This is the rear cover of a robot's left shoulder, in yellow. It moves with the arm, which swings about a fore-aft axis by 90° outward and 5° inward. Measure from the shoulder's centre on that axis. A front cover, a drum of 58 mm radius with a band under it, ends 50 mm behind the centre and has screw points there, 44 mm to each side and 72 below. A disc of 53 mm radius, fixed to the body's side, lies 47 to 57 mm behind, and its neck reaches in from the body. The arm's own upright has its rear face at 73 mm, with M3 threads 20 mm to each side and 62 below. Build 100 a year.

The cover swings while the disc inside it stays with the body, so clearance comes first. The drum continues the front cover's 58 mm radius with a 2.4 mm wall, which leaves 2.6 mm round the disc. Where the disc's neck comes in, a slot opens the drum on the body's side and over the top, so the arm can rise by 90°. It ends 58.5 mm behind the centre, 1.5 mm past the disc.

The closed rear face lies at 78 mm. Pillars 9 mm across reach from the skin to the arm's upright and to the front cover's screw points, so four screws hold it and close the seam. Below the drum the cover runs on as a band, down to 122 mm.

With a left-hand shape, deep pillars and only 100 a year, I print it in PA12 powder and paint it. A ring groove marks the rear face.

CAD program (build123d, mm):

```python
"""Cowl back left."""

import math
from functools import cache
from build123d import *

SCREWS = {2: (0.4, 2.4, 3.8, 1.5), 2.5: (0.45, 2.9, 4.5, 2), 3: (0.5, 3.4, 5.5, 2.5), 4: (0.7, 4.5, 7, 3), 5: (0.8, 5.5, 8.5, 4),
          6: (1, 6.6, 10, 5), 8: (1.25, 9, 13, 6), 10: (1.5, 11, 16, 8), 12: (1.75, 13.5, 18, 10)}
YOKE_DROP = 58
YOKE_T = 10
SHOULDER_Z = 1432
DOWN = (Align.CENTER, Align.CENTER, Align.MAX)
X, Y, Z = Vector(1, 0, 0), Vector(0, 1, 0), Vector(0, 0, 1)


def on(point, normal):
    """A place on a face, with z pointing out of it."""
    return Plane(point, z_dir=normal).location


def rounded_loop(corners):
    """A closed wire through corners (point, radius)."""
    spans = []
    for (before, _), (here, radius), (after, _) in zip([corners[-1], *corners], corners, [*corners[1:], corners[0]]):
        back, ahead = (before - here).normalized(), (after - here).normalized()
        half = math.radians(back.get_angle(ahead)) / 2
        reach = radius / math.tan(half)
        spans.append((here + back * reach, here + (back + ahead).normalized() * (radius / math.sin(half) - radius), here + ahead * reach) if radius else (here,))
    edges = []
    for span, following in zip(spans, spans[1:] + spans[:1]):
        if len(span) > 1:
            edges.append(Edge.make_three_point_arc(*span))
        if (span[-1] - following[0]).length > 1e-5:
            edges.append(Edge.make_line(span[-1], following[0]))
    return Wire(edges)


def rounded_wire(corners):
    """A flat outline through corners (u, v) or (u, v, radius)."""
    return rounded_loop([(Vector(u, v), radius[0] if radius else 0) for u, v, *radius in corners])


def outline(corners):
    return Face(rounded_wire(corners))


def both_sides(half):
    """A symmetric outline's corners from those of its right half."""
    return [*half, *((-u, *rest) for u, *rest in reversed(half) if u)]


def oblong(u0, u1, v0, v1, radius=0):
    return [(u0, v0, radius), (u1, v0, radius), (u1, v1, radius), (u0, v1, radius)]


def prism(corners, axis, start, end, mode=Mode.ADD):
    """Extrudes an outline along x (corners y, z), y (corners x, z) or z (corners x, y)."""
    plane, way = {"x": (Plane.YZ, X), "y": (Plane.XZ, Y), "z": (Plane.XY, Z)}[axis]
    return extrude(Pos(way * start) * (plane * outline(corners)), abs(end - start), dir=way * (1 if end > start else -1), mode=mode)


def cut(corners, axis, start, end):
    prism(corners, axis, start, end, Mode.SUBTRACT)


def bore(places, d, depth):
    with Locations(*places):
        Cylinder(d / 2, depth, align=DOWN, mode=Mode.SUBTRACT)


def screw_holes(seats, m, grip, sunk=0):
    """Clearance holes under the seats of screw heads, with counterbores above them."""
    bore(seats, SCREWS[m][1], grip)
    if sunk:
        bore([seat * Pos(0, 0, sunk) for seat in seats], SCREWS[m][2] + 0.7, sunk)


def face_seats(points, y, normal):
    return [on((x, y, z), normal) for x, z in points]


STRAP_T = 15
COWL_SCREWS = [(s * 20, -62) for s in (1, -1)]
WALL = 2.4
DRAFT = 0.02
SHUT_OFF = 0.055  # edges along which a mould's halves shut on each other lean by 3 degrees or more
ARM_BAND = [(-122, 52, -64, 74, 18, 18, 14, 14), (-80, 52, -64, 74, 18, 18, 14, 14)]
COWL_R = 58
COWL_SEAM = 50
ARM_TAB = (27, -67.5, -116)


def facets(row, crown, half):
    """A row's corners. half: -1 or 1 for the front or the rear of a moulding, with draft on the flanks."""
    _, w, front, back, fx, fy, bx, by = row[:8]
    nose = [(0, front - crown)] if crown else []
    if half:
        return both_sides(nose + [(w - fx, front), (w - DRAFT * -(front + fy), front + fy), (w, 0)] if half < 0 else [(w, 0), (w - DRAFT * (back - by), back - by), (w - bx, back)])
    return both_sides(nose + [(w - fx, front), (w, front + fy), (w, back - by), (w - bx, back)])


def hull(rows, wall=0.0, radius=8, crown=0, half=0, shut=(False, False), taper=0):
    """A faceted body with rounded edges. With wall: the room inside it, which runs past its open ends. taper: how it widens along y."""
    loops = [[Vector(x and x + math.copysign(1, x) * taper * y, y) for x, y in facets(row, crown, half)] for row in rows]
    wires = []
    for k, (row, loop) in enumerate(zip(rows, loops)):
        count, lift = len(loop), 0
        if wall:
            normals = [(loop[(i + 1) % count] - loop[i]).normalized().cross(Z) for i in range(count)]
            near = [j for j in (k - 1, k + 1) if 0 <= j < len(rows)]
            slopes = [[(loops[j][i] + loops[j][(i + 1) % count] - loop[i] - loop[(i + 1) % count]).dot(normals[i]) / 2 / (rows[j][0] - row[0]) for j in near] for i in range(count)]
            if len(near) == 2:
                lift = max((wall * (math.hypot(1, a) - math.hypot(1, b)) / (a - b) if abs(a - b) > 0.15 else 0 for a, b in slopes), key=abs)
            else:
                lift = (wall if shut[k > 0] else -0.5) * (-1 if k else 1)
            shifts = [sum(s * lift - wall * math.hypot(1, s) for s in pair) / len(pair) for pair in slopes]
            shifts = [1 if half and abs(loop[i].Y) + abs(loop[(i + 1) % count].Y) == 0 else d for i, d in enumerate(shifts)]
            loop = [p + Vector(shifts[i - 1] * normals[i].Y - shifts[i] * normals[i - 1].Y, shifts[i] * normals[i - 1].X - shifts[i - 1] * normals[i].X) / normals[i - 1].cross(normals[i]).Z for i, p in enumerate(loop)]
        corners = []
        for i, (p, drawn) in enumerate(zip(loop, loops[k])):
            back, ahead = loop[i - 1] - p, loop[(i + 1) % count] - p
            fits = 0.45 * min(back.length, ahead.length) * math.tan(math.radians(back.get_angle(ahead)) / 2)
            drop = row[8] * (abs(drawn.X) > row[1] - 3) + row[9] * (drawn.X == 0) if len(row) > 8 else 0
            drop += (DRAFT if k else SHUT_OFF) * half * p.Y * (1 if row[0] > SHOULDER_Z else -1)
            corners.append((Vector(p.X, p.Y, row[0] + lift - drop), 0 if half and drawn.Y == 0 else min(fits, radius - wall) if drawn.X else fits / 10 if len(row) > 8 else fits))
        wires.append(rounded_loop(corners))
    return Solid.make_loft(wires, ruled=True)


def shell(outer, inner, pillars=(), d=9):
    """A cover: the room is taken out, less a pillar from each seat on the frame to the wall."""
    add(outer)
    add(inner.cut(*(seat * Solid.make_cylinder(d / 2, 70) for seat in pillars)) if pillars else inner, mode=Mode.SUBTRACT)


COVER_GRIP = 1.6


def cover_holes(seats):
    screw_holes([seat * Pos(0, 0, COVER_GRIP) for seat in seats], 3, COVER_GRIP, 70)


def keep(corners, axis, reach=300):
    prism(corners, axis, -reach, reach, Mode.INTERSECT)


COWL_JOINS = [(s * 44, -72) for s in (1, -1)]


@cache
def cowl_body(side, wall=0.0):
    """A drum round the roll axis with a flat outer face, and the band under it with its raised tab."""
    r = COWL_R - wall
    profile = lambda less: [(side * x, z, radius) for x, z, radius in ((-r + less, r - less, r - less), (r - less, r - less, 0.8 * (r - less)), (r - less, wall - 92 + less / 4, 3), (less - r + 3, wall - 92 + less / 4, 3))]
    drum = Solid.make_loft([Pos(0, y, 0) * (Plane.XZ * rounded_wire(profile(less))) for y, less in ((wall - 72, 14), (wall * 0.7 - 68, 7), (wall * 0.3 - 60, 2), (-48, 0), (58, 0), (69 - wall * 0.3, 2), (75 - wall * 0.7, 7), (78 - wall, 14))], True)
    half, front, low = ARM_TAB
    tab = prism(oblong(wall - half, half - wall, low + wall, -80, 5 - wall), "y", front + wall, -56, Mode.PRIVATE)
    return drum.fuse(hull(ARM_BAND, wall, 14), tab)


def cowl_ring(y, way):
    with BuildSketch(Plane(Y * y, z_dir=Y * way)) as groove:
        Circle(39)
        Circle(36, mode=Mode.SUBTRACT)
    extrude(groove.sketch, -1.2, mode=Mode.SUBTRACT)


def cowl_slot(side):
    """The yoke's neck swings in it."""
    cut([(side * x, z) for x, z in ((0, 0), (-40, -62), (-90, -62), (-90, 90), (62, 90), (62, 44))], "y", YOKE_DROP - YOKE_T - 5.5, YOKE_DROP + 0.5)


side = 1

seats = face_seats(COWL_SCREWS, YOKE_DROP + STRAP_T, Y) + face_seats(COWL_JOINS, COWL_SEAM, Y)
with BuildPart() as cowl:
    shell(cowl_body(side), cowl_body(side, WALL), seats)
    keep(oblong(COWL_SEAM, 100, -200, 100), "x")
    cowl_slot(side)
    cowl_ring(78, 1)
    cover_holes(seats)

result = cowl.part
```
